A drone's flight controller has to be isolated from rotor vibration, and this small platform carries it. The controller is 44 mm wide, 60 mm long and 13 mm high, weighs 40 g, and is stuck down with 1 mm foam tape at the centre.

Underneath stand four silicone balls, 12 mm across, with M3 threads on top at (±45, ±26) mm from that centre. Each has a stiffness of 0.4 N/mm. The rotors shake the frame at 64 Hz in hover. I want the suspended mass to ride below half of that, without the platform itself flexing.

The platform must lift out through a hatch of 112 x 84 mm above it. Wires leave the controller on all four sides. It stays dry. We need 60 a year, and the shop can't cut carbon.

The balls give 4 x 0.4 = 1.6 N/mm. With the tray, tape and screws the suspended mass is about 57 g, so it rides at 27 Hz, under the 32 Hz asked. A much lighter tray would raise that figure, so there's no gain in paring it down.

A flat 2 mm phenolic sheet is stiff enough for 40 g, insulates, and is simply drilled and routed. At 100 x 62 mm it puts 5 mm of sheet outside each hole's centre and passes the hatch with 6 mm to spare at each end and 11 at each side.

The four holes are 3.4 mm, for M3. Two windows, 16 x 36 mm, flank the controller, where nothing is stuck down. The sheet between them stays whole, so the tape has its full area. Corners are rounded by 5 mm.

The model, in OpenSCAD:

```openscad
// Controller tray.

$fn = 96;

BOARD_SCREW = [45, 26];
CONTROLLER_TRAY = [100, 62, 2];
CLEAR_3 = 3.4;
eps = 0.01;


module quarters(point) {
    for (sx = [-1, 1], sy = [-1, 1])
        translate([sx * point[0], sy * point[1]])
            children();
}

module rounded_rectangle(size, r) {
    offset(r = r)
        square([size[0] - 2 * r, size[1] - 2 * r], center = true);
}

module tray() {
    difference() {
        linear_extrude(height = CONTROLLER_TRAY[2])
            difference() {
                rounded_rectangle([CONTROLLER_TRAY[0], CONTROLLER_TRAY[1]], 5);
                for (x = [-36, 36])
                    translate([x, 0])
                        rounded_rectangle([16, 36], 4);
            }
        quarters(BOARD_SCREW)
            translate([0, 0, -eps])
                cylinder(d = CLEAR_3, h = CONTROLLER_TRAY[2] + 2 * eps);
    }
}

tray();
```
